Upper half of a telescopic lid stay, 3,000 a year. It hangs on the lid's 6 mm pin in a fork 22 mm wide inside. Datum: that pin, with y along the stay and z toward the lid.

A flat bar, 4 x 20 mm, slides within it on a line at z -10. The bar's 6 mm cross pin sits at y -179.3 with the lid open and at -113 when shut. It must stop the lid 2 mm past the open place, but never hold it off the tank's rim. A 5 mm latch lies beside the bar, and a 2 mm spring coil on its other side needs 6 mm. A 2 mm strap, 19 mm wide and 20 mm along the stay, is welded across your part's open side at y -130. Its inner face is at z 0.3, so that the bar cannot swing out and let the stay fold.

A fusible link lies flat on the side away from the lid. It has 6 mm eyes at y -3 and -39. The first is held by a 4 mm thick horn on the lid pin, which must swing out toward +y when the link melts. The second is fixed to your part and pulls with 143 N. Forcing the lid up puts 450 N on the stop.

The bar, latch and spring have to be guided side by side, so the part is a U in 2 mm DC01. It is 21 mm wide, with 17 mm inside, and enters the lid fork with 0.5 mm a side. The web leaves the bar 0.3 mm. Two ears rise at the head to the lid pin, with 6.4 mm holes.

Both cheeks carry a 6.4 mm slot with 70 mm between end centres. Travel is 66 mm plus the 2 mm beyond open, so almost 2 mm is left when shut and the lid rests on the rim. The stop load gives 450 / (2 x 2 x 6) = 19 MPa under the pin. The channel runs on to y -192, which closes the slot with 7.5 mm of metal.

The web has a 5 mm slot, open at the head, through which the horn reaches the link and swings free. An M4 thread in the web at y -40 holds the link's other eye.

It is laser-cut, then formed over a mandrel because the U is narrow.

CAD program (CadQuery, mm):

```python
"""Stay channel. Here z is 0 on the bar's line, so the lid pin is at y 0, z 10."""

from math import acos, atan2, cos, hypot, sin, sqrt
import cadquery as cq

SHEET = 1.2
PLATE = 2
BAR_T = 4
TANK_W = 525
TANK_H = 270
FLOOR_Z = 610
TOP = FLOOR_Z + TANK_H
OPEN = 75
HINGE_BORE = 4.4
CURL_R = HINGE_BORE / 2 + SHEET
HINGE = cq.Vector(0, TANK_W / 2 + 1, TOP + CURL_R)
HAT_H = 15
HAT_AT = 260
PIN_HOLE = 6.4
EYE = 7
WALL_PIN = cq.Vector(0, 220, 850)
LID_PIN_H, EAR = 10, 10  # a flat head, so that the lid shuts over work 50 high
BAR_W = 20
GUIDE_AT = 103
CHANNEL_W, CHANNEL_FOOT, CHANNEL_HEAD, EAR_ROOT = 21, -192, 8, -60  # y from the lid pin; the mandrel takes 200
WEB_Z = -BAR_W / 2 - 0.3  # inside of the channel's web
SLOT_L, OVERTRAVEL = 70, 2
HORN_SLOT = 5
LINK_EYES = (-39, -3)
LINK_EYE = 6
LINK_SCREW_D = 4
LINK_SCREW = (0, LINK_EYES[0] - (LINK_EYE - LINK_SCREW_D) / 2, WEB_Z - PLATE)
LID = (
    cq.Location(HINGE)
    * cq.Location(cq.Vector(0, 0, 0), cq.Vector(1, 0, 0), 180 - OPEN)
    * cq.Location(cq.Vector(0, 0, -CURL_R))
)  # the lid's inner face, y forward from the hinge
CROWN = LID * cq.Location(cq.Vector(0, HAT_AT, HAT_H))
LID_PIN = cq.Vector(*(CROWN * cq.Location(cq.Vector(0, 0, LID_PIN_H))).toTuple()[0])
SPAN = LID_PIN - WALL_PIN
STAY_L = sqrt(SPAN.Length**2 - EAR**2)


def cheek(corners, eye, r):
    """An outline through corners (y, z), rounded about a pin hole at eye."""
    touch = []
    for corner, way in ((corners[-1], 1), (corners[0], -1)):
        y, z = corner[0] - eye[0], corner[1] - eye[1]
        angle = atan2(z, y) + way * acos(r / hypot(y, z))
        touch.append((eye[0] + r * cos(angle), eye[1] + r * sin(angle)))
    outline = cq.Workplane("YZ").moveTo(*touch[1])
    for point in [*corners, touch[0]]:
        outline = outline.lineTo(*point)
    return (
        outline.threePointArc((eye[0], eye[1] + r), touch[1])
        .close()
        .moveTo(*eye)
        .circle(PIN_HOLE / 2)
    )


def clevis(t, width, floor, corners, eye):
    """A U with its back on z = floor and two like cheeks."""
    top = eye[1] + 2 * EYE
    inside = (
        cq.Workplane("XY", origin=(0, 0, floor + t))
        .box(width - 2 * t, 2 * STAY_L, top - floor, centered=(True, True, False))
        .edges("|Y and <Z")
        .fillet(t)
    )
    return (
        cheek(corners, eye, EYE)
        .extrude(width / 2, both=True)
        .edges("|Y and <Z")
        .fillet(2 * t)
        .cut(inside)
    )


tapped = True

back, edge = WEB_Z - PLATE, -WEB_Z
channel = clevis(
    PLATE,
    CHANNEL_W,
    back,
    [(EAR_ROOT, edge), (CHANNEL_FOOT, edge), (CHANNEL_FOOT, back), (CHANNEL_HEAD, back), (CHANNEL_HEAD, 0)],
    (0, EAR),
)
guide_slot = (
    cq.Workplane("YZ")
    .center(GUIDE_AT - STAY_L - OVERTRAVEL + SLOT_L / 2, 0)
    .slot2D(SLOT_L + PIN_HOLE, PIN_HOLE)
    .extrude(CHANNEL_W, both=True)
)
horn_slot = (  # open slot for the trigger's horn
    cq.Workplane("XY", origin=(0, CHANNEL_HEAD, back))
    .slot2D(2 * (CHANNEL_HEAD - LINK_EYES[1] + BAR_T / 2) + HORN_SLOT, HORN_SLOT, 90)
    .extrude(PLATE)
)
channel = channel.cut(guide_slot).cut(horn_slot)
if tapped:
    channel = channel.cut(cq.Workplane("XY", origin=LINK_SCREW).circle(LINK_SCREW_D / 2).extrude(PLATE))

result = channel
```
